Three of these turn a power cable round a bend without hurting its sheath.

Datum: the roller's axis and its mid-plane.

- Cable: up to 35 mm across. Its inner side runs 30 mm from the axis and should centre itself.
- Side plates: fixed, with inner faces 64 mm either side.
- Bearings: two 6202-2RS, sealed, with C4 clearance for a tight outer ring, 15 x 35 x 11, with their outer faces 55 mm either side. The outer rings turn with the roller.
- A loose steel sleeve 20 mm across lies between the bearings. It may drop no more than about 1 mm off the axis before the axle goes in.
- Guard posts pass 79 mm from the axis.
- Load: 2 kN toward the axle, 3 kN in overload.
- From -10 to 40 °C, in damp and mud. The bearings must stay tight.
- No moulds are available. 3,000 a year.

Cast PA6 spares the sheath and does not rust. It is turned from bar, since there is no mould and the section is thick.

The waist is 60 mm across and rises in an R62 hollow to rims of 115 mm, so the cable runs back to the middle. The rims are rounded at R6 toward the cable. A width of 122 mm leaves 3 mm to each side plate.

Damp and warmth open the bearing pockets, so they are bored 34.65 mm, 0.35 under the ring. Swelling of 0.7 % takes 0.245 and 40 °C takes 0.055, which leaves 0.05. Months under water would undo the grip. The load itself adds only 1000 / (35 x 11) = 2.6 MPa.

Each pocket floor lies 0.5 mm beyond the ring, as room for growth in length, with a relief that keeps the nylon off the seal. The ends are dished 6 mm, so the rings press in flush. The 22 mm bore keeps the sleeve within 1 mm of centre.

The model, in FreeCAD:

```python
"""Roller."""

import math

import FreeCAD as App
import Part
from FreeCAD import Vector

ROLLER_D, WAIST_D, ROLLER_W = 115, 60, 122
GROOVE_R, RIM_R, EDGE_R = 62, 6, 4
DISH_D, DISH_FLOOR_D, DISH_DEPTH = 62, 52, 6
ROLLER_BORE = 22  # keeps the loose sleeve between the bearings within 1 mm of the axis until the axle goes in
BEARING_D = 35
BEARING_W = 11
BEARING_FIT = 0.35  # pressed into dry nylon; at 40 C and swollen by damp air, the pocket still grips by 0.05
POCKET_D, POCKET_LEAD = BEARING_D - BEARING_FIT, 0.8
SEAL_RELIEF_D, SEAL_RELIEF = 30, 1.5
BEARING_OUT = ROLLER_W / 2 - DISH_DEPTH
BEARING_IN = BEARING_OUT - BEARING_W
POCKET_FLOOR = BEARING_IN - 0.5  # room for damp nylon to grow in length; the rings are pressed flush with the dish


def roller_outline():
    """Half section of the roller's outside: x is the radius, y lies along the axle."""
    r, end = ROLLER_D / 2, ROLLER_W / 2
    groove_x = WAIST_D / 2 + GROOVE_R

    # the rim's rounding touches the groove on the line between their centres
    dx = groove_x - (r - RIM_R)
    rim_y = math.sqrt((GROOVE_R + RIM_R) ** 2 - dx**2)
    share = GROOVE_R / (GROOVE_R + RIM_R)
    touch_x, touch_y = groove_x - dx * share, rim_y * share

    # middle of each rounding
    half = math.atan2(rim_y, dx) / 2
    rim_mid_x = r - RIM_R + RIM_R * math.cos(half)
    rim_mid_y = rim_y - RIM_R * math.sin(half)
    inset = EDGE_R * (1 - math.sqrt(0.5))

    def line(a, b):
        return Part.makeLine(Vector(*a), Vector(*b))

    def arc(a, mid, b):
        return Part.Arc(Vector(*a), Vector(*mid), Vector(*b)).toShape()

    return [
        line((DISH_D / 2, end), (r - EDGE_R, end)),
        arc((r - EDGE_R, end), (r - inset, end - inset), (r, end - EDGE_R)),
        line((r, end - EDGE_R), (r, rim_y)),
        arc((r, rim_y), (rim_mid_x, rim_mid_y), (touch_x, touch_y)),
        arc((touch_x, touch_y), (WAIST_D / 2, 0), (touch_x, -touch_y)),
        arc((touch_x, -touch_y), (rim_mid_x, -rim_mid_y), (r, -rim_y)),
        line((r, -rim_y), (r, -end + EDGE_R)),
        arc((r, -end + EDGE_R), (r - inset, -end + inset), (r - EDGE_R, -end)),
        line((r - EDGE_R, -end), (DISH_D / 2, -end)),
    ]


POCKET = [
    (DISH_D / 2, ROLLER_W / 2),
    (DISH_FLOOR_D / 2, BEARING_OUT),
    (POCKET_D / 2 + POCKET_LEAD / 2, BEARING_OUT),
    (POCKET_D / 2, BEARING_OUT - POCKET_LEAD),
    (POCKET_D / 2, POCKET_FLOOR),
    (SEAL_RELIEF_D / 2, POCKET_FLOOR),
    (SEAL_RELIEF_D / 2, POCKET_FLOOR - SEAL_RELIEF),
    (ROLLER_BORE / 2, POCKET_FLOOR - SEAL_RELIEF),
]

far_end = [(r, -z) for r, z in POCKET]
bore = Part.makePolygon([Vector(r, z) for r, z in [*far_end, *reversed(POCKET)]])

section = Part.Face(Part.Wire(roller_outline() + bore.Edges))
roller = section.revolve(Vector(0, 0, 0), Vector(0, 1, 0), 360)

# stand the axle along Z
roller = roller.rotated(Vector(0, 0, 0), Vector(1, 0, 0), 90)

result = roller
Part.show(result)
```
